Main piston of the oil damper in a prosthetic knee. Heights are from the floor of the bore.

- Bore: 25 mm, hard anodised and honed.
- Top face at 58.5 mm with the knee straight, 30.7 mm with the rod fully in.
- Oil below at up to 130 bar: 6.4 kN.
- Rod from above: 8 mm, with a shoulder 7.4 mm across and an M5 stub 7.5 mm long.
- Valve body: stands up from the floor to 20.5 mm, within 8.5 mm of the axis.
- Spring round it: 22 mm outside, seated 1.5 mm below the floor, solid at 19 mm. It pushes the piston up.
- Seal: PTFE ring 25 × 22.6 × 2 over an O-ring 20 × 1.5.
- 400 a year, each for millions of strokes.

The rod-in end of the stroke shapes this part. A solid piston 15 mm long would then reach down to 15.7 mm, hit the valve body and crush the spring solid. So the underside is hollowed, 22.5 mm across and 7.5 mm deep. The crown stays at 23.2 mm, 2.7 mm above the valve body, and the spring keeps 24.7 mm. The skirt left over, 1.2 mm thick, gives the full 15 mm of guiding length and centres the spring.

It is turned from phosphor bronze, which slides well on the anodised bore, to 24.92 mm. The 7.5 mm crown takes the whole M5 stub. Under the rod's shoulder 6.4 kN bears on 23 mm², about 270 MPa, so the bar must be hard-drawn.

The seal's groove lies in the solid crown, 2.2 mm wide and 20.1 mm across at its bottom. That squeezes the O-ring by 0.25 mm behind the PTFE ring.

CAD program (build123d, mm):

```python
"""Piston, where it stands with the knee straight; z = 0 is 14.5 mm below the floor of the bore."""

from build123d import *

EDGE = 0.4  # usual lead-in and edge break
LOW = (Align.CENTER, Align.CENTER, Align.MIN)
BORE = 25
SPRING_ROOM = 22.5
ROD_THREAD_D = 5
PISTON_TOP = 73
PISTON_CROWN = 7.5
PISTON_L = 15
PISTON_PLAY = 0.08
PISTON_GROOVE = (67.3, 2.2, 20.1)
PISTON_R, PISTON_END = (BORE - PISTON_PLAY) / 2, PISTON_TOP - PISTON_L
PISTON = [(PISTON_R - EDGE, PISTON_END), (PISTON_R, PISTON_END + EDGE), (PISTON_R, PISTON_TOP - EDGE), (PISTON_R - EDGE, PISTON_TOP)]


def outline(points, plane=Plane.XZ):
    with BuildSketch(plane) as sketch:
        with BuildLine():
            for a, b in zip(points, points[1:] + points[:1]):
                RadiusArc(a[:2], b[:2], b[2]) if len(b) > 2 else Line(a[:2], b[:2])
        make_face()
    return sketch.sketch


def to_axis(points):
    """The half section of a solid round piece with that outside."""
    return outline([(0, points[0][1])] * (points[0][0] > 0) + list(points) + [(0, points[-1][1])] * (points[-1][0] > 0))


def groove(z, width, bottom, mouth):
    return outline([(bottom / 2, z), (mouth / 2, z), (mouth / 2, z + width), (bottom / 2, z + width)])


with BuildPart() as piston:
    revolve(to_axis(PISTON))
    revolve(groove(*PISTON_GROOVE, BORE), mode=Mode.SUBTRACT)
    with Locations((0, 0, PISTON_TOP)):
        Hole(ROD_THREAD_D / 2)
    with Locations((0, 0, PISTON_END)):
        Cylinder(SPRING_ROOM / 2, PISTON_L - PISTON_CROWN, align=LOW, mode=Mode.SUBTRACT)

result = piston.part
```
